Needed: 400 covers a year for the two motors in a hanging robot's elbow. The datum is the elbow axis, with x toward the tool, y along the axis and z down when the forearm is level. An 80 mm square motor lies at x 0, z 66 and ends at y −92. A 60 mm square one lies at y −58.5, z 143, from x 80 back to −42.

A casting closes the side at y = 40, with M5 threads at y = 32 and x/z −19/−71, −60/−43, −74/62 and 50/182.5. A gearbox block closes the front from about x 78, with its side at y −104. A connection bracket occupies y above 1, x −78 to −16 and z 117 to 180, and its tubes leave to the rear. Above and behind the axis, the robot's turret passes at 79.5 mm, or 79.8 mm at y = 32. Expect dust, wiping and some water.

With no load to carry, a shell of 3 mm ABS is enough. Vacuum forming needs a single tool, which suits this volume. A form 148 mm deep stretches the sheet to some 3.3 times the area of its mouth, so the sheet must start about 10 mm thick to leave 3 mm on average. The walls lean 2.5° to release from it.

Round the elbow axis the shell follows an arc of about 77 mm, inside the 79.5 mm at which the turret passes. Two of the screws sit on this arc, where ordinary button heads, 2.75 mm high, would use up practically all the room: fully seated they would reach 79.5 mm, 0.3 mm short of the turret, and a formed shell varies by more than that, so they could scrape it. The hood is therefore held by M5 screws with extra-low heads, no higher than 1.5 mm. On the arc these reach about 78.3 mm and leave over 1 mm, and they must still seat fully. All four are of this kind, so that the hood has no higher head of its own that could end up on the arc. M5 button heads from elsewhere on the robot would still fit there, and must be kept out. The flat side lies at y = −108 and its inside at −105, which clears the first motor by 13 mm and the gearbox by 1 mm.

The front is trimmed open at x = 96. The shell then laps some 18 mm over the gearbox block, which serves as its front wall. A notch from y = −2 to the rim and from z = 108 downward frees the connection bracket and its tubes. A 5 mm drain sits at z = 164; water below it leaves by the notch. The rim ends 0.5 mm short of the casting.

The model, in build123d:

```python
"""Elbow hood."""

import math
from typing import NamedTuple
from build123d import *

POINT = 140  # drill point
PITCH = {3: 0.5, 4: 0.7, 5: 0.8, 6: 1, 8: 1.25, 10: 1.5, 12: 1.75, 16: 2}
CORE = {3: 2.5, 4: 3.3, 5: 4.2, 6: 5, 8: 6.8, 10: 8.5, 12: 10.2, 16: 14}
CLEAR = {3: 3.4, 4: 4.5, 5: 5.5, 6: 6.6, 8: 9, 10: 11, 16: 18}


def point(axis, level, u, v):
    return Vector({"x": (level, u, v), "y": (u, level, v), "z": (u, v, level)}[axis])


def way(side):
    return point(side[1], 1 if side[0] == "+" else -1, 0, 0)


def on(side, level, *spots):
    """Places on the face that looks toward side; z points out of the metal."""
    return [Location(Plane(point(side[1], level, *spot), point(side[1], 0, 1, 0), way(side))) for spot in spots]


def at(side, level, spot=(0, 0), turn=0):
    return on(side, level, spot)[0] * Rot(0, 0, turn)


def rectangle(u0, u1, v0, v1, radius=0):
    return [(u0, v0, radius), (u1, v0, radius), (u1, v1, radius), (u0, v1, radius)]


def neighbours(corners):
    """Each corner with its radius, the ways to the corners before and after it, and half the angle between them."""
    for before, this, after in zip(corners[-1:] + corners[:-1], corners, corners[1:] + corners[:1]):
        here = Vector(this[:2])
        back, ahead = (Vector(before[:2]) - here).normalized(), (Vector(after[:2]) - here).normalized()
        yield here, this[2] if len(this) > 2 else 0, back, ahead, math.radians(back.get_angle(ahead)) / 2


def inset(corners, amount):
    sense = sum(Vector(a[:2]).cross(Vector(b[:2])).Z for a, b in zip(corners, corners[1:] + corners[:1]))
    moved = []
    for here, radius, back, ahead, half in neighbours(corners):
        step = amount if ahead.cross(back).Z * sense > 0 else -amount
        corner = here + (back + ahead).normalized() * step / math.sin(half)
        moved.append((corner.X, corner.Y, max(radius - step, 0.5) if radius else 0))
    return moved


def outline(corners, axis="z", level=0):
    arcs = []
    for here, radius, back, ahead, half in neighbours(corners):
        reach, crown = radius / math.tan(half), radius / math.sin(half) - radius
        arcs.append([point(axis, level, p.X, p.Y) for p in (here + back * reach, here + (back + ahead).normalized() * crown, here + ahead * reach)])
    edges = []
    for arc, following in zip(arcs, arcs[1:] + arcs[:1]):
        edges += [Edge.make_three_point_arc(*arc)] if arc[0] != arc[2] else []
        edges += [Edge.make_line(arc[2], following[0])] if arc[2] != following[0] else []
    return Face(Wire(edges))


def lofted(axis, *sections):
    """A ruled body through sections (level, corners)."""
    return Solid.make_loft([outline(corners, axis, level).outer_wire() for level, corners in sections], ruled=True)


def edges_at(body, axis, level):
    return [e for e in body.edges() if all(abs((e @ t).dot(point(axis, 1, 0, 0)) - level) < 1e-3 for t in (0, 0.5, 1))]


def slab(axis, corners, start, end, draft=0, edge=0):
    """An extrusion that narrows by its draft from start to end, where its edge is rounded."""
    if draft:
        body = lofted(axis, (start, corners), (end, inset(corners, abs(end - start) * math.tan(math.radians(draft)))))
    else:
        body = Solid.extrude(outline(corners, axis, start), point(axis, end - start, 0, 0))
    return body.fillet(edge, edges_at(body, axis, end)) if edge else body


def spun(profile, axis="z", about=(0, 0)):
    """A body of revolution from corners (radius, level)."""
    return at("+" + axis, 0, about) * Solid.revolve(outline(profile, "y"), 360, Axis.Z)


def rim_places(corners, level, lean, *toward):
    """Places on a wall that stands on the outline, each nearest to a point outside; the wall leans in toward -y."""
    rim, places = outline(corners, "y", level).outer_wire(), []
    for spot in toward:
        _, foot, outside = rim.distance_to_with_closest_points(point("y", level, *spot))
        out = (outside - foot).normalized()
        places.append(Location(Plane(foot, out.cross(Vector(0, 1, 0)), out - Vector(0, math.tan(math.radians(lean)), 0))))
    return places


class Holes(NamedTuple):
    """Drilled, tapped or reamed holes. spot: a counterbore or spot face (diameter, height) above the places."""
    places: list
    d: float
    depth: float
    kind: str = "drill"
    spot: tuple = ()

    @property
    def drill(self):
        """Diameter and full depth of the drilled hole."""
        if self.kind == "tap":
            return CORE[self.d], self.depth + 2 * PITCH[self.d]
        return (round(self.d - 0.2, 1), self.depth + 1) if self.kind == "ream" else (self.d, self.depth)

    def tool(self):
        d, depth = self.drill
        top = [(0, self.spot[1]), (self.spot[0] / 2, self.spot[1]), (self.spot[0] / 2, 0), (self.d / 2, 0)] if self.spot else [(0, 0.5), (self.d / 2, 0.5)]
        wall = [] if self.kind == "drill" else [(self.d / 2, -self.depth), (d / 2, -self.depth)]
        return spun([*top, *wall, (d / 2, -depth), (0, -depth - d / 2 / math.tan(math.radians(POINT / 2)))])


class Flat(NamedTuple):
    """A milled face or pocket: all metal inside the outline goes, from height above the level down to it."""
    side: str
    level: float
    corners: list
    height: float = 8
    places: list = [Location()]

    def tool(self):
        return slab(self.side[1], self.corners, self.level, self.level + (self.height if self.side[0] == "+" else -self.height))


def machine(*features):
    """Takes features out of the part that is being built."""
    for feature in features:
        with Locations(*feature.places):
            add(feature.tool(), mode=Mode.SUBTRACT)


def bolted(places, d, depth, spot=()):
    return Holes(places, CLEAR[d], depth, "drill", spot)


WALL = 40
HOOD_DRAFT, HOOD_WALL, HOOD_GAP = 2.5, 3, 0.5
HOOD_SCREW_Y = 32
ELBOW_HOOD_CREASE, ELBOW_HOOD_END, ELBOW_HOOD_FRONT = -92, -108, 96
ELBOW_RIM = [(-77, 186, 20), (-77, -77, 76.5), (34, -77, 76.5), (98, -12, 12), (150, -12, 20), (150, 186, 20)]
ELBOW_HOOD_FACE = [(-62, 179.6, 10), (-62, -56, 58), (26, -56, 58), (86, -4, 12), (143, -4, 12), (143, 179.6, 12)]
ELBOW_HOOD_SCREWS = rim_places(inset(ELBOW_RIM, (WALL - HOOD_SCREW_Y) * math.tan(math.radians(HOOD_DRAFT))), HOOD_SCREW_Y, HOOD_DRAFT, (-24, -90), (-76, -54), (-100, 62), (50, 220))
ELBOW_HOOD_CUTS = {
    "connector notch": Flat("-x", -5, rectangle(-2, 70, 108, 210, 10), 80),
    "screws": bolted(ELBOW_HOOD_SCREWS, 5, 5),  # for heads no higher than 1.5: button heads on the arc could scrape the turret
    "drain": Holes(on("-x", -75, (-14, 164)), 5, 5),
}


def between(a, b, t):
    """The section that lies the share t of the way from section a to b."""
    return a[0] + t * (b[0] - a[0]), [tuple(p + t * (q - p) for p, q in zip(c, d)) for c, d in zip(a[1], b[1])]


def hood_body(rim, crease, face, end, wall, past):
    """A drafted band, a chamfer and a flat face, their creases rounded; with a wall, the room inside, which runs past the rim."""
    lean, depth = math.tan(math.radians(HOOD_DRAFT)), crease - end
    mouth = (WALL + past, inset(rim, wall - past * lean))
    knee = (crease + 0.45 * wall, inset(rim, (WALL - crease) * lean + wall))
    brow = between((end + 0.6 * wall, inset(face, 0.9 * wall)), knee, 0.4 * wall / depth)
    blend = lambda a, corner, b: [between(between(a, corner, t), between(corner, b, t), t) for t in (0, 0.3, 0.6, 1)]
    soft = 6 - 0.65 * wall
    return lofted("y", mouth, *blend(between(knee, mouth, soft / (WALL - crease)), knee, between(knee, brow, soft / depth)), *blend(between(brow, knee, soft / depth), brow, (brow[0], inset(brow[1], soft))))


def elbow_hood_body(wall=0, past=-HOOD_GAP):
    return hood_body(ELBOW_RIM, ELBOW_HOOD_CREASE, ELBOW_HOOD_FACE, ELBOW_HOOD_END, wall, past)


with BuildPart() as part:
    add(elbow_hood_body())
    add(elbow_hood_body(HOOD_WALL, 2), mode=Mode.SUBTRACT)
    split(bisect_by=Plane.YZ.offset(ELBOW_HOOD_FRONT), keep=Keep.BOTTOM)  # the gearbox closes its front
    machine(*ELBOW_HOOD_CUTS.values())

result = part.part
```
